- Job: carries the pivot of a sprung wheel arm in a delivery robot, and helps to hold two chassis plates apart.
- Plates: 152 mm apart, face to face. The lower one is 6.35 mm thick, the upper 3 mm. Each has a 6.6 mm hole on the post's axis; more holes may be made in the lower one.
- Arm: its fork straddles the post with 22.3 mm between the cheeks. A 12 mm steel pin crosses the fork, level, 17.5 mm above the lower plate and through the post's axis. Behind the pin the fork is 29 mm deep.
- Motion: the arm swings 8.5° one way and 6.3° the other, at every bump.
- Load: 218 N along the robot and 196 N upward at the pin, with a tilting moment on the pin of up to 31 N m, when half the laden robot stands on the wheel, 62 mm to one side; about 125 N down from the deck.
- The post alone sets the wheel's toe. No greasing.
- 1,600 a year.

The pin needs a bearing that runs dry, so I bore the post 14 mm for two flanged composite bushes, 12 × 14 × 9. Their middles are 13 mm apart, so the moment puts up to 2.4 kN on each; with the direct load that makes about 23 MPa, which they stand easily.

Flat bar of 6061 is sawn to 152 mm and milled to 20 mm wide. With two 1 mm flanges that makes 22, which leaves 0.3 mm of play in the fork. The depth of 32 mm keeps 9 mm of metal before and behind the bore, and the fork still swings clear.

Each end is tapped M6. An M6 × 16 screw reaches 9.65 mm in through the lower plate and stops short of the bore, whose edge is at 10.5 mm.

One screw would let the post turn and the wheel toe in or out. Two 4 mm dowels in the foot, 24 mm apart across a diagonal, prevent that. Drilling and reaming in one jig keeps bore and dowels true to each other.

The part in build123d (millimetres):

```python
"""Pivot post."""

from math import radians, tan
from build123d import *

PITCH = {3: 0.5, 4: 0.7, 5: 0.8, 6: 1.0}
TAP_DRILL = {3: 2.5, 4: 3.3, 5: 4.2, 6: 5.0}
DRILL_POINT = 118
LOW = (Align.CENTER, Align.CENTER, Align.MIN)
HIGH = (Align.CENTER, Align.CENTER, Align.MAX)
SIDES = (-1, 1)
BOTTOM_TOP = 45.5
POST_L = 152
POST_THREAD = 15
PIVOT_Z = 63
PIVOT_POST = (20, 32)
PIVOT_DOWELS = [(s * 5, s * 11) for s in SIDES]
DOWEL_SEAT = (3.98, 7)
BUSH_D = 14
BUSH_WALL = 1


def profile(*points):
    """A half section (r, z) to revolve about Z."""
    with BuildSketch(Plane.XZ) as section:
        with BuildLine():
            Polyline(*points, close=True)
        make_face()
    return section.sketch


def drilled(d, depth):
    """A blind hole down from z = 0, with the drill's point."""
    with BuildPart() as hole:
        revolve(profile((0, 0), (d / 2, 0), (d / 2, -depth), (0, -depth - d / 2 / tan(radians(DRILL_POINT / 2)))), Axis.Z)
    return hole.part


def drill_depth(size, depth):
    return depth + 2 * PITCH[size]


def tapped(size, depth):
    """A blind metric thread down from z = 0."""
    with BuildPart() as hole:
        add(drilled(TAP_DRILL[size], drill_depth(size, depth)))
        Cylinder(size / 2, depth, align=HIGH)
    return hole.part


def facing(origin, way, x_dir=None):
    """A place whose z points along way."""
    return Plane(origin=Vector(origin), x_dir=x_dir, z_dir=way).location


with BuildPart() as bar:
    Box(*PIVOT_POST, POST_L, align=LOW)
    with Locations(*(facing((s * PIVOT_POST[0] / 2, 0, PIVOT_Z - BOTTOM_TOP), (s, 0, 0)) for s in SIDES)):
        CounterSinkHole(BUSH_D / 2, BUSH_D / 2 + BUSH_WALL, PIVOT_POST[0] / 2, 90)
    with Locations(Pos(Z=POST_L), Rot(X=180)):
        add(tapped(6, POST_THREAD), mode=Mode.SUBTRACT)
    with Locations(*(facing(spot, (0, 0, -1)) for spot in PIVOT_DOWELS)):
        add(drilled(DOWEL_SEAT[0], DOWEL_SEAT[1] + 1), mode=Mode.SUBTRACT)

result = bar.part
```
